The left flank of a benchtop lab instrument gets a smooth cover over its steel cabinet wall. Measure out from that wall, up from the deck below it, and forward from the base's rear edge.

- The base's side is 42 mm out, and the drawer front below ends 304.5 mm forward. The cover should line up with both and stay below the wall's top at 349 mm.
- It hides the wall's foot, which reaches 22 mm out, with screw heads up to 3.4 mm above the deck.
- It also hides a door pivot at 296 mm forward and 12.2 mm up, whose 9 mm head stands 4.3 mm out.
- A flat plate, 8 mm thick, is bonded inside and pulled against the wall by screws. It alone holds the cover.
- The cover bears no load beyond its own weight and the push of a wiping hand.
- It is wiped with water and 70% ethanol at 5 to 40 °C.
- 300 are needed a year.

This is a light, hollow cover, about 305 mm long and 324 mm high, needed 300 times a year. Vacuum forming in ABS needs only a simple form for that, where an injection mould of this size would cost far more. The cover is trimmed and painted.

The process sets the details. The wall is 2.5 mm. The sides have 3° of draft, which over 42 mm of depth takes them in by 2.2 mm. The outer edge is rounded 4 mm and the upper rear corner 6 mm, so that the sheet isn't drawn thin over a sharp edge. There are no bosses inside, as the bonded plate takes the screws.

The front and top run into each other in a curve of 278 mm radius.

The lower side is left open, so the cover passes over the wall's foot and its screw heads. It ends 0.5 mm above the deck. Its rim also stays 0.5 mm off the cabinet wall, so that the screws pull the plate tight and not the thin rim. The pivot's head has 1.7 mm of air to the front wall.

CAD program (OpenSCAD, mm):

```openscad
// Left cheek, the cover of the left cabinet wall.
// x runs forward, with the base's rear edge at REAR; y runs up, with the deck at DECK; z runs out from the cabinet wall.
// HALF and SIDE are the distances of the base's side and the cabinet wall from the instrument's middle.

$fn = 96;

REAR = -152;
FRONT = 153;
HALF = 178;  // width
DECK = 97;
CHEEK_TOP = 421;
CHEEK_RADIUS = 278;
CHEEK_WALL = 2.5;
CHEEK_EDGE = 4;
CHEEK_CORNER = 6;
CHEEK_GAP = 0.5;
CHEEK_DRAFT = 3;
SIDE = 136;

EDGE_STEPS = 24;
eps = 0.01;

// A quarter turn of the drafted wall and its rounded top edge, about the corner's centre.
module corner(centre, radius, inset, turn) {
    r = CHEEK_EDGE - inset;
    z = HALF - SIDE - inset - r;
    x = radius - inset - z * tan(CHEEK_DRAFT) - r / cos(CHEEK_DRAFT);
    axis_x = x < eps ? 0 : x;  // the smallest corners round off to a point

    translate(centre)
        rotate(turn)
            rotate_extrude(angle = 90)
                polygon(concat(
                    [[0, 0], [radius - inset, 0]],
                    [for (i = [0 : EDGE_STEPS - 1])
                        let (a = CHEEK_DRAFT + (90 - CHEEK_DRAFT) * i / EDGE_STEPS)
                        [x + r * cos(a), z + r * sin(a)]],
                    [[axis_x, z + r]]
                ));
}

// The cheek, running on below the deck.
module cheek_body(inset) {
    low = DECK - 20;
    hull() {
        corner([REAR + CHEEK_CORNER, low], CHEEK_CORNER, inset, 90);
        corner([FRONT - CHEEK_CORNER, low], CHEEK_CORNER, inset, 0);
        corner([FRONT - CHEEK_RADIUS, CHEEK_TOP - CHEEK_RADIUS], CHEEK_RADIUS, inset, 0, $fn = 360);
        corner([REAR + CHEEK_CORNER, CHEEK_TOP - CHEEK_CORNER], CHEEK_CORNER, inset, 90);
    }
}

difference() {
    intersection() {
        cheek_body(0);
        translate([REAR, DECK + CHEEK_GAP, CHEEK_GAP])
            cube([FRONT - REAR, CHEEK_TOP - DECK, HALF - SIDE]);
    }
    cheek_body(CHEEK_WALL);
}
```
